For service, a fitter reaches a motor's brushes through a window in each of its four sides. The part closes one window and must lie flush with the body, so that chips and hoses do not catch.

Interfaces, from the part's centre:
- A recess 94 mm wide and 6 mm deep, with its front wall at 44.5 mm; the rear is open, and the body ends at 43.5 mm.
- Two pads, 2 mm high, at (-37, -34.5) and (37, 34.5) mm, each tapped M5 for a slotted countersunk screw with a 9.2 mm head.
- A soft gasket round a 58 mm square window, squeezed to 2 mm.
- Coolant splash.
- Behind the window, bare brush gear at up to 200 V DC; the housing round it is earthed.

The works needs 12,000 a year.

Two screws on a diagonal have to press a gasket on all four sides, so the cover must be stiff. Steel 4 mm thick is, and it also fills the recess exactly: 2 mm of pad and 4 mm of steel bring it flush.

The plate is 89 x 84 mm with 2 mm corners. That leaves about 2.5 mm at the sides, enough for a cast recess and a coat of paint, and 1.5 mm to the end of the body. Each 5.5 mm hole is countersunk at 90° to 9.2 mm, about 1.9 mm deep, so the heads sink flush and still have over 2 mm of steel beneath them.

At 12,000 a year DC01 sheet is pierced and blanked in a press, then countersunk in a jig. Paint protects it from coolant. Painted all over, though, the plate would have no sure path to earth: paint would lie under the screw heads, and a brush lead that comes loose could put 200 V on it. So both countersinks are masked over their full 9.2 mm before it is painted, and the screws go in bare, to join it to the earthed housing, whose tapped holes must be free of paint too. Once the screws are tight, and again after each change of brushes, their heads are painted over, to keep coolant off the bare steel.

The part in build123d (millimetres):

```python
"""Cover."""

from build123d import *

SEAT_FROM = 250
COVER_W, COVER_LENGTH, COVER_T, COVER_GAP, COVER_R = 89, 84, 4, 2.5, 2
COVER_SCREWS = [(-37, 260), (37, 329)]  # across and along
COVER_SCREW_HEAD = 9.2  # DIN 963 M5
CLEARANCE = {4: 4.5, 5: 5.5, 6: 6.6}


def at(z):
    return Plane.XY.offset(z)


COVER_AT = SEAT_FROM + COVER_GAP + COVER_LENGTH / 2
COVER_HOLES = [(x, z - COVER_AT) for x, z in COVER_SCREWS]

with BuildPart() as cover:
    with BuildSketch():
        RectangleRounded(COVER_W, COVER_LENGTH, COVER_R)
    extrude(amount=COVER_T)
    with Locations(at(COVER_T)), Locations(*COVER_HOLES):  # masked from paint: bare screws earth the cover here
        CounterSinkHole(CLEARANCE[5] / 2, COVER_SCREW_HEAD / 2, counter_sink_angle=90)

result = cover.part
```
